At the tail of a driverless cart a sprung bar gives way when it touches someone, and stops the cart. This part is the bar's backbone.

Sideways positions are from the cart's middle:
- It carries a rubber fender, 804 mm long and 50 mm high, on its outer face, with the fender's middle 136 mm above the floor.
- Two round steel guide bosses, 25 mm in diameter, join its inner face at ±150 mm, 128 mm above the floor.
- Two fixed pads, 8 mm wide at ±243 mm, lie under it with their tops 107.8 mm above the floor. It must clear them by 0.2 mm and slide over them.
- It moves 25 mm inward; hit at one end only, that end moves 45 mm. The tail panel is 50 mm from its inner face when out.
- People step on it: 800 N downward at 350 mm from the middle. The near pad and the far guide then hold it.

Wet floors, humid air; 100 a year.

The foot decides the section, and the springs want little mass. Steel box tube, 40 mm high, 20 mm deep and 2 mm thick, stands upright, so its stiff way faces the foot. The moment over the pad is 800 N x (350 - 243) mm = 86 N m. With a section modulus of about 2,000 mm³ that is 43 MPa, against a yield of 235.

A height of 40 mm centred on the bosses puts the underside at 108 mm, which gives the 0.2 mm over the pads. The flat underside slides on them, and the flat outer face takes the fender's bond. The inner face stays 5 mm off the tail panel even when one end is pushed fully in.

The tube is 774 mm long, so the fender overhangs each end by 15 mm and a person meets rubber there, not a steel edge. It is sawn square, welded to its bosses and then powder-coated.

The model, in FreeCAD:

```python
"""Rear beam. x = 0 is the cart's middle, y = 0 the outer face with +y pointing inward, and z = 0 the height of the bosses' axes, 128 mm above the floor."""

import FreeCAD as App
import Part
from FreeCAD import Vector

WALL = 2
BEAM_H = 40
BEAM_D = 20
BEAM_L = 774


def rounded_bar(w, h, radius):
    bar = Part.makeBox(BEAM_L, w, h, Vector(-BEAM_L / 2, (BEAM_D - w) / 2, -h / 2))
    long_edges = [e for e in bar.Edges if e.BoundBox.XLength > BEAM_L / 2]
    return bar.makeFillet(radius, long_edges)


def make_rear_beam():
    outer = rounded_bar(BEAM_D, BEAM_H, 2 * WALL)
    inner = rounded_bar(BEAM_D - 2 * WALL, BEAM_H - 2 * WALL, WALL)
    return outer.cut(inner)


result = make_rear_beam()
Part.show(result)
```
